Two of these go into each lifting carrier, 400 a year. One pulls the lift's links straight with up to 15 kN. The other guides the platform and is pushed with 8.4 kN.

Origin at the small end. There the rod is joined for good to the middle of a steel cross tube, 44.45 mm in diameter, square to it. The big end is 201.5 mm away and takes a spherical plain bearing, outer ring 35 mm in diameter and 12 mm wide, pressed in.

The big end works in a crank's fork, 16.4 mm wide, centred on the bearing. Keep within 32 mm of the bearing's centre on the fork's closed side. From 30 to 75 mm from the bearing the shank may be 28 mm wide at most, as it swings past the fork's web. Dry, indoors, one pull for every lift.

Everything lies in one plane, so the rod is a flat plate, laser-cut from 12.7 mm S355 and welded to the tube. In the 16.4 mm fork that leaves over 1 mm on each side.

The shank is 20 mm wide: 15 kN on 20 × 12.7 mm is 59 MPa. The eye has a radius of 27.5 mm, which leaves 10 mm of steel round the bearing, about 60 MPa, and stays clear of the fork. Fillets of 12 mm lead from shank to eye.

The weld is the delicate place. So the shank widens to 30 mm at the tube and ends in a saddle cut to the tube's radius. This gives 33 mm of weld on each face, or 15,000 / 66 = 227 N per mm, and the saddle centres the plate on the tube. A jig must still hold the plate square, with the tube's middle 7 mm from the face that will keep the bearing's lip: 1 mm of lip and half of the 12 mm ring.

The bearing's seat is bored after welding, so heat can't pull it out of place. It is 34.97 mm in diameter for the press fit, and stops on a 1 mm lip with a 32 mm hole, so the bearing can be pressed home without a gauge.

The model, in build123d:

```python
"""Connecting rod. Its saddle is welded to the cross tube; the big end's bearing stops on a lip.

The tube's axis is x = y = 0. z = 0 is the plate's face on the lip's side; the middles of tube and bearing lie at z = 7.
"""

from math import acos, degrees, hypot, radians, sin
from build123d import *

T13 = 12.7
LEAD_IN = 0.5
PIVOT_X = 135
PIVOT_Z = 70
LINK_L = 96
FOLDED_H = 131
FOLD = degrees(acos(FOLDED_H / 2 / LINK_L))
KNEE_BACK = LINK_L * sin(radians(FOLD))
KNEE_Z = PIVOT_Z + FOLDED_H / 2
ROD_HUB_D = 44.45
CRANK_X = 295
CRANK_Z = 160
THROW = 30
JOINT_D = 35
PRESS = 0.03
CONROD_W, CONROD_SADDLE, CONROD_BORE, CONROD_LIP, CONROD_EYE = 20, 30, JOINT_D - PRESS, 1, 32
CONROD_L = hypot(CRANK_Z - KNEE_Z, CRANK_X - PIVOT_X + KNEE_BACK) - THROW


def top(z):
    return Pos(0, 0, z)


def holes(places, d, plane=Plane.XY):
    with Locations(plane), Locations(*places):
        Hole(d / 2)


def recesses(places, d, depth, face, lead=LEAD_IN):
    """Flat-bottomed seats with a lead-in."""
    with BuildPart() as tool:
        with BuildSketch(Plane.XZ):
            Polygon((0, 0), (0, -depth), (d / 2, -depth), (d / 2, -lead), (d / 2 + lead, 0), align=None)
        revolve(axis=Axis.Z)
    with Locations(*[Pos(x, y) * face for x, y in places]):
        add(tool.part, mode=Mode.SUBTRACT)


with BuildPart() as conrod:
    with BuildSketch() as outline:
        Rectangle(CONROD_L, CONROD_W, align=(Align.MIN, Align.CENTER))
        with Locations((CONROD_L, 0)):
            Circle(JOINT_D / 2 + 10)
        fillet([v for v in outline.vertices() if abs(abs(v.Y) - CONROD_W / 2) < 0.01 and v.X > 1], 12)
        Polygon((0, -CONROD_SADDLE / 2), (17, -CONROD_SADDLE / 2), (40, -CONROD_W / 2), (40, CONROD_W / 2), (17, CONROD_SADDLE / 2), (0, CONROD_SADDLE / 2), align=None)
        Circle(ROD_HUB_D / 2, mode=Mode.SUBTRACT)
    extrude(amount=T13)
    holes([(CONROD_L, 0)], CONROD_EYE)
    recesses([(CONROD_L, 0)], CONROD_BORE, T13 - CONROD_LIP, top(T13))

result = conrod.part
```
